The mowing head of a slope mower hangs on a welded carrier, which comes down on a lifting bar through two rubber buffers; this part holds one buffer to the carrier. The carrier has a 40 mm square cross tube, its corners rounded to 4 mm, that ends against an upright side plate, and the buffer, 40 mm across with an M8 stud 8 mm long on top, is centred 10 mm behind the tube's rear face and 24 mm inboard of the side plate, with its top level with the tube's underside. Each buffer carries about 600 N at rest and 1.8 kN when the head drops over a bump, in wet grass and mud, and 600 seats are needed a year.

A quarter of the buffer's width already lies under the cross tube, so the seat only has to continue that face rearward. I set its underside flush with the tube's, and the rubber bears on both.

It is a laser-cut block of S235, 48 x 30 x 8 mm. The width runs from the side plate to the same distance beyond the stud. The depth ends level with the buffer's rear edge. Two edges meet steel, the tube and the side plate, and both are welded along the top. The tube's rounded corner leaves a groove 4 mm deep under its joint, beneath the rubber; this is filled with weld and ground flush. The side plate's joint stays bare below, as the rubber stands only 4 mm from it.

Eight millimetres gives the stud its full length of thread. Taken as a plain cantilever from the tube, 1.8 kN at 15 mm makes 27 N m, or 53 MPa, and the weld to the side plate lowers that. The M8 hole is tapped, and the seat is zinc plated with the carrier after welding.

The model, in CadQuery:

```python
"""Buffer seat. Its underside is z = 0 and the stud's axis x = 0; y runs rearward, with the cross tube's rear face at -500."""

import cadquery as cq

HALF = 356
HEAD_PIVOT = (-520, 405)
CARRIER_T = 8
CARRIER_TUBE = 40
CARRIER_X = HALF - CARRIER_T
LIFT_BAR = (-490, 215)
BUFFER_X = 324
BUFFER_D = 40

CARRIER_BACK = HEAD_PIVOT[0] + CARRIER_TUBE / 2

w, rear = CARRIER_X - BUFFER_X, LIFT_BAR[0] + BUFFER_D / 2

result = (
    cq.Workplane("XY", origin=(0, CARRIER_BACK, 0))
    .box(2 * w, rear - CARRIER_BACK, 8, centered=(True, False, False))
    .edges("|Z and >Y")
    .fillet(2)
    .faces(">Z")
    .workplane(origin=(0, LIFT_BAR[0], 0))
    .hole(8)
)
```
